A rigid cup carries a 100 kg wearer's below-knee limb, scanned for each person, inside a 5 mm foam liner, and passes 80 N m at push-off to a steel anchor in its bottom. From the centre of the cup's base, the anchor has a 39.2 mm round hub and four arms 16 mm wide and 3 mm thick, which start 6 mm up and spread to a 63 mm circle at 22 mm; the limb's end rests 34 mm up and its kneecap tendon lies at 140 mm. Two studs with 5 mm barrels carry a leather cuff 158 mm up, 7 mm forward and 66 mm to each side, the knee must bend to sit, and 300 a year are needed, no two alike, resistant to sweat.

Since no two cups are alike, each is printed in PA12 powder, with no mould. Printing also allows undercuts and a wall that varies.

The wall is 5 mm, thinned to between 3.5 and 4 mm in the reliefs for the hamstrings and the head of the fibula. It grows to about 8 mm beside the anchor, and to over 10 mm at the front outer side, 65 mm up. Inside, it presses where the limb can bear load: a bar 8 mm deep at the tendon, a pad opposite and a shelf on the inner side. Shallow reliefs clear the shin's crest, the head of the fibula and the hamstrings.

The side wings rise to 201 mm on the outer side and 187 mm on the inner, while the back brim stands at 145 mm and dips to 133 mm at the hamstrings, so the knee can bend.

In the bottom, four ledges hold the anchor. Its arms drop between them and turn 45° beneath, up to a stop, with 0.8 mm above them for adhesive. Tension then bears on nylon and not on glue alone.

Flat 16 mm pads and 5.1 mm holes seat the studs. The holes are reamed after printing, since sintering can close them by more than the 0.1 mm of play. Recesses inside take their inner ends.

The part in CadQuery (millimetres):

```python
"""Socket."""

import math
import cadquery as cq

DOME_R, DOME_EDGE = 25, 15.5
HUB_D = 2 * math.sqrt(DOME_R**2 - DOME_EDGE**2)
EDGE = 0.5
LEAD_IN = 1
SOCKET_ROWS = [
    (0, 25, 25, 25, 25, 25, 25, 25, 25),
    (6, 30, 30, 30, 30, 30, 30, 30, 30),
    (16, 38, 38, 38, 38, 38, 38, 38, 38),
    (29, 45, 45, 45, 45, 45, 45, 45, 45),
    (45, 50, 50, 50, 51, 51, 49, 49, 50),
    (65, 52, 53, 54, 57, 56, 53, 53, 54),
    (89, 53, 56, 58, 64, 62, 56, 57, 56),
    (114, 54, 58, 60, 66, 65, 58, 59, 57),
    (131, 55, 60, 61, 68, 65, 59, 61, 60),
    (147, 59, 65, 62, 70, 68, 60, 62, 66),
    (164, 60, 66, 63, 73, 70, 61, 63, 67),
    (215, 62, 68, 65, 75, 72, 63, 65, 68),
]
BRIM = [(0, 145, 148), (18, 139, 142), (36, 135, 138), (52, 152, 158), (72, 190, 203), (92, 201, 213), (120, 190, 203), (150, 164, 180), (175, 154, 172), (205, 162, 183),
        (230, 183, 191), (258, 187, 196), (277, 180, 187), (297, 165, 170), (311, 154, 158), (322, 140, 143), (333, 133, 136), (346, 139, 142), (360, 145, 148)]
SOCKET_WALL = 5
EXTRA_WALL = [(0, 3), (37, 3), (131, 0), (215, 0)]  # height, and how much thicker the wall is toward the anchor
BEARING_FORMS = [
    (180, 140, 42, 16, 8),  # bar under the kneecap, on the tendon
    (0, 124, 40, 22, 5),  # counter-pad at the back of the knee
    (36, 134, 16, 16, -1.5),  # channel for the outer hamstring
    (332, 132, 16, 16, -1.5),  # channel for the inner hamstrings
    (246, 117, 36, 30, 3),  # shelf under the shin bone's inner flare
    (180, 78, 30, 16, -2),  # room for the shin bone's crest
    (64, 118, 22, 18, -1.5),  # room for the head of the fibula
]
LINER_WALL, LINER_PLAY = 5, 0.3
END_R, END_AT, END_TAPER, END_BLEND = 42, 34, 12, (61, 95)
CUP_FLOOR = 6
CUP_TOP = 34
CUP_FLOOR_D = 48
CUP_TOP_D = 77
ARM_WIDTH = 16
ARM_TOP = 22
KEY_D, KEY_UNDER, KEY_NOSE, KEY_ROOT, ANCHOR_PLAY, BAYONET = 52, 15, 27, 31, 0.6, 45  # four ledges over the anchor's arms
ARM_PLAY, KEY_RAMP = 0.8, (6, 1.5)  # over and round each arm, of which sintering and casting may take 0.5; the ramp's length and rise
STUD_SEAT = 5.1
STUD_GRIP = 7
STUD_WASHER = 1
STUD_SQUEEZE = 0.2
STUD_PAD_D = 16
STUD_RECESS_D = 11
STUD_PAD_DEPTHS = (7, 4.5)  # inner and outer side: each pad ends within the wall all round
CUFF_THICKNESS = 2
CUFF_FRONT = (-86, 131)
CUFF_DROOP = 55
CUFF_BENDS = [(21, 0, -28, 31), (52, 0, -30, 45), (83, 0, -32, 58)]
CUFF_STUD = (108, -49)


def polar(length, degrees):
    return cq.Vector(length * math.cos(math.radians(degrees)), length * math.sin(math.radians(degrees)), 0)


def between(rows, x):
    """The row at x, on curves that pass through the given rows and never overshoot them."""
    k = min(max(sum(row[0] < x for row in rows) - 1, 0), len(rows) - 2)
    before, a, b, after = rows[max(k - 1, 0)], rows[k], rows[k + 1], rows[min(k + 2, len(rows) - 1)]
    h, out = b[0] - a[0], []
    t = (x - a[0]) / h
    for i in range(1, len(a)):
        rate = (b[i] - a[i]) / h
        beside = [(q[i] - p[i]) / (q[0] - p[0]) if p is not q else rate for p, q in ((before, a), (b, after))]
        p, q = (2 * r * rate / (r + rate) if r * rate > 0 else 0 for r in beside)
        out.append((1 + 2 * t) * (1 - t) ** 2 * a[i] + t * (1 - t) ** 2 * h * p + t * t * (3 - 2 * t) * b[i] + t * t * (t - 1) * h * q)
    return out


def skin(ribs):
    """A smooth solid over ribs that stand side by side all round; their first points lie in one plane, and so do their last."""
    count, rings = len(ribs), []
    panels = [(0, count // 4), (count // 4, count // 2), (3 * count // 4, count // 4)]  # first rib, and how many
    for ring in zip(*ribs):
        point = lambda k: ring[k % count]
        tangent = lambda k: (point(k + 1) - point(k - 1)) * (2 / 3) - (point(k + 2) - point(k - 2)) * (1 / 12)
        rings.append(cq.Wire.assembleEdges([
            cq.Edge.makeSpline([point(k + i) for i in range(n + 1)], tangents=[tangent(k) * n, tangent(k + n) * n], parameters=[i / n for i in range(n + 1)], scale=False)
            for k, n in panels]))
    return cq.Solid.makeLoft(rings)


def turned_section(*points):
    """Half the section of a round piece, from (radius, height) corners."""
    return cq.Workplane("XZ").polyline(points).close()


def bearing_form(angle, z):
    """How far the bar, pads and reliefs move the socket's inside toward the limb."""
    spans = [(math.hypot(((angle - a + 180) % 360 - 180) / width, (z - at) / height), inward) for a, at, width, height, inward in BEARING_FORMS]
    return sum(inward * math.cos(math.pi / 2 * span) ** 2 for span, inward in spans if span < 1)


END_CENTRE, SKIN_DEPTH = END_AT + END_R, SOCKET_WALL + LINER_PLAY + LINER_WALL


def end_radius(z, depth):
    """The round lower end of a face that lies depth inside the socket: the taper, which on the limb itself closes in the ball."""
    taper = math.radians(END_TAPER)
    if depth > SKIN_DEPTH - LINER_PLAY and z < END_CENTRE - END_R * math.sin(taper):
        return math.sqrt(END_R**2 - (END_CENTRE - z) ** 2)
    return (END_R + SKIN_DEPTH - depth) / math.cos(taper) + (z - END_CENTRE) * math.tan(taper)


def limb(angle, z, depth):
    """A point that lies depth inside the socket's outer face, at that angle and height."""
    def outer(a, h):
        turns = [math.radians(a - 45 * k) for k in range(8)]
        r = sum(radius * (1 + 2 * (math.cos(t) + math.cos(2 * t) + math.cos(3 * t)) + math.cos(4 * t)) / 8 for radius, t in zip(between(SOCKET_ROWS, h), turns))
        return polar(r, a) + cq.Vector(0, 0, h)

    here = outer(angle, z)
    if not depth:
        return here
    normal = (outer(angle + 1, z) - here).cross(outer(angle, z + 4) - outer(angle, max(z - 4, 0))).normalized()
    inward = cq.Vector(normal.x, normal.y, 0) * (1 / (normal.z**2 - 1))
    own, end = here + inward * (depth + between(EXTRA_WALL, z)[0]), polar(end_radius(z, depth), angle) + cq.Vector(0, 0, z)
    share = min(max((z - END_BLEND[0]) / (END_BLEND[1] - END_BLEND[0]), 0), 1)
    return end + (own - end) * (share * share * (3 - 2 * share)) + inward * (bearing_form(angle, z) * min(depth / SOCKET_WALL, 1))


def shell(outside, wall, brim, bottom, floor):
    """A cup on the limb's shape: up its outside, over a rounded brim and down its inside."""
    ribs, count = [], 22
    for angle in range(0, 360, 6):
        top = between(BRIM, angle)[brim] - wall / 2
        heights = lambda low: [low + (top - low) * (1 - math.cos(math.pi * (k / count) ** 0.9)) / 2 * 0.75 + (top - low) * 0.25 * k / count for k in range(count + 1)]
        rim = [limb(angle, top + wall / 2 * math.sin(t), outside + wall / 2 * (1 - math.cos(t))) for t in (k * math.pi / 5 for k in range(1, 5))]
        ribs.append([limb(angle, z, outside) for z in heights(bottom)] + rim + [limb(angle, z, outside + wall) for z in heights(floor)[::-1]])
    return skin(ribs)


CUP_SLOPE = (CUP_TOP_D - CUP_FLOOR_D) / 2 / (CUP_TOP - CUP_FLOOR)


def cup_radius(z):
    return CUP_FLOOR_D / 2 + (z - CUP_FLOOR) * CUP_SLOPE


def arm_cross(play=0.0, turn=0):
    return (
        cq.Sketch()
        .rect(2 * CUP_TOP_D, ARM_WIDTH + 2 * play, angle=turn)
        .rect(ARM_WIDTH + 2 * play, 2 * CUP_TOP_D, angle=turn)
        .clean()
    )


def socket_keys():
    """The arms, buttered with epoxy, drop between these ledges and turn in under a ramp to a stop; filled epoxy, poured in over the anchor, then locks them, so that weight and bending bear on the nylon."""
    under, slot = ARM_TOP + ARM_PLAY, ARM_WIDTH / 2 + ANCHOR_PLAY
    keys = turned_section(
        (KEY_D / 2, KEY_UNDER), (cup_radius(KEY_UNDER) + 1, KEY_UNDER), (cup_radius(KEY_ROOT) + 1, KEY_ROOT), (cup_radius(KEY_ROOT), KEY_ROOT), (KEY_D / 2, KEY_NOSE)
    ).revolve(360, (0, 0, 0), (0, 1, 0))
    for turn, top in ((BAYONET, CUP_TOP), (BAYONET / 2, under), (0, under)):
        keys = keys.cut(cq.Workplane("XY").placeSketch(arm_cross(ANCHOR_PLAY, turn)).extrude(top))
    ramp = (
        cq.Workplane("YZ")
        .polyline([(-slot - KEY_RAMP[0], under), (-slot, under), (-slot, under + KEY_RAMP[1])])
        .close()
        .extrude(CUP_TOP_D / 2)
    )
    for k in range(4):
        keys = keys.cut(ramp.rotate((0, 0, 0), (0, 0, 1), BAYONET + 90 * k))
    return keys


def bend_line(bend):
    """The frame at the start of a bend, x square to its line, and the length of blank that the bend takes."""
    at, skew, angle, radius = bend
    length = radius * math.radians(abs(angle))
    return cq.Location((at, 0, 0), (0, 0, 1), skew) * cq.Location((-length / 2, 0, 0)), length


def drape(bends, x, y):
    """The move that brings the blank at (x, y) to where it lies after the bends."""
    move = cq.Location()
    for bend in bends:
        line, length = bend_line(bend)
        along = (line.inverse * cq.Location((x, y, 0))).toTuple()[0][0]
        taken, radius = min(along, length), math.copysign(bend[3], bend[2])
        if taken > 0:
            move = move * line * cq.Location((0, 0, radius), (0, 1, 0), -math.degrees(taken / radius)) * cq.Location((-taken, 0, -radius)) * line.inverse
    return move


def on(bends, x, y):
    return drape(bends, x, y) * cq.Location((x, y, 0))


def both_ways(bends):
    return bends + [(-at, 180 - skew, angle, radius) for at, skew, angle, radius in bends]


CUFF_DRAPE = both_ways(CUFF_BENDS)
CUFF_AT = cq.Location((CUFF_FRONT[0], 0, CUFF_FRONT[1]), (0, 1, 0), -CUFF_DROOP) * cq.Location(cq.Plane((0, 0, 0), (0, -1, 0), (-1, 0, 0)))
STUD_PLACES = [CUFF_AT * on(CUFF_DRAPE, side * CUFF_STUD[0], CUFF_STUD[1]) for side in (1, -1)]
STUD_FACE = CUFF_THICKNESS / 2 - STUD_SQUEEZE  # each screw is tightened on its barrel's end, and the leather is only just gripped
STUD_FLOOR = STUD_FACE + STUD_WASHER - STUD_GRIP

hub = HUB_D / 2 + ANCHOR_PLAY
cup = turned_section(
    (0, -1), (hub, -1), (hub, CUP_FLOOR - LEAD_IN), (hub + LEAD_IN, CUP_FLOOR), (CUP_FLOOR_D / 2, CUP_FLOOR), (cup_radius(CUP_TOP + EDGE), CUP_TOP + EDGE), (0, CUP_TOP + EDGE)
).revolve(360, (0, 0, 0), (0, 1, 0))
socket = cq.Workplane(obj=shell(0, SOCKET_WALL, 0, 0, CUP_TOP)).cut(cup).union(socket_keys())
for place, depth in zip(STUD_PLACES, STUD_PAD_DEPTHS):
    plane = cq.Plane(place)
    pad = cq.Workplane(plane).workplane(offset=-CUFF_THICKNESS / 2).circle(STUD_PAD_D / 2).extrude(-depth)
    recess = cq.Workplane(plane).workplane(offset=STUD_FLOOR).circle(STUD_RECESS_D / 2).extrude(-2 * SOCKET_WALL)
    seat = cq.Workplane(plane).circle(STUD_SEAT / 2).extrude(-2 * SOCKET_WALL)
    socket = socket.union(pad).cut(recess).cut(seat)

result = socket
```
